- Outer tube of a small spring strut under the moving ring of a needle-aiming robot. It slides on a plunger and must not come off it.
- Datum: the lower face of the strut's head, measured downward.
- Head: a socket 9.64 mm across goes 5.2 up from that face; above it the bore is 7.8. The barrel is fixed in there for good.
- Plunger, from below: a rod 7 across, with a piston 7.7 across and 2.5 long on top. The piston's underside is a cone, 20° to the axis.
- The rod ends 12.8 below the piston's lower edge, on the collar of a rod end. The collar is 6.8 across and 3 long, and a cone of the same slope under it runs down to a 5.8 neck.
- At mid-stroke the piston's lower edge is 3.8 down. It must travel freely to 14.8, and be caught within 0.5 after that.
- Upward the piston runs on into the head, 11 from mid-stroke. The barrel's mouth then passes down over collar and neck, and must come back without hooking.
- Load when caught: about 15 N.
- Runs dry; wiped with disinfectant; X-rays should pass.
- Yearly: 150.

The barrel is a plain tube with one job at its mouth: let the rod through and catch the piston. I turn it from PPSU, which X-rays pass and which bears wiping.

It is 9.6 outside, for a bonded fit in the head's socket, and 23.5 long, of which 5.2 sit in the head. The main bore is 7.8, level with the head's bore and 0.1 over the piston. That leaves a 0.9 wall.

The last 3.2 mm narrow to 7.1, which guides the rod with 0.1 of play until the strut is 1.5 shorter than at mid-stroke. Shorter still, the rod's lower end is above the mouth, which then has 0.3 of play round the collar and 1.3 round the neck. The shoulder ends 15.1 below the head, so the piston has 0.3 more than the travel asked. It is a 20° cone like the piston's, so the two meet on a face instead of an edge. The same cone leads collar and rod back into the mouth when the strut lengthens; a square shoulder could hook there. Piston and mouth overlap by π/4 × (7.7² − 7.1²) = 7 mm², and 15 N press there with about 2 MPa. The piston enters from the top before the head goes on.

The part in CadQuery (millimetres):

```python
"""Strut barrel. z = 0 is the mouth's lower end, and z points up; the head's lower face, the brief's datum, is at z = 18.3."""

import math
import cadquery as cq

PLAY = 0.1
ROD_D = 7
PISTON_D = 7.7
LEAD_IN = 20                            # piston, barrel and the rod end's collar meet on cones of this slope, so that a short strut can't hook
BARREL_D = 9.6
BARREL_L = 23.5
MOUTH_L = 3.2
STRUT_EDGE = 0.45

EDGE = 0.3                              # bevel round the barrel's upper end, which leads it into the head


def cone_rise(step):
    return step / math.tan(math.radians(LEAD_IN))


BARREL_BORE = [((PISTON_D + PLAY) / 2, BARREL_L), ((PISTON_D + PLAY) / 2, MOUTH_L + cone_rise((PISTON_D - ROD_D) / 2)), ((ROD_D + PLAY) / 2, MOUTH_L)]

r = BARREL_D / 2
barrel = (
    cq.Workplane("XZ")
    .polyline([((ROD_D + PLAY) / 2, 0), (r - STRUT_EDGE, 0), (r, STRUT_EDGE), (r, BARREL_L - EDGE), (r - EDGE, BARREL_L), *BARREL_BORE])
    .close()
    .revolve(360, (0, 0, 0), (0, 1, 0))
)

result = barrel
```
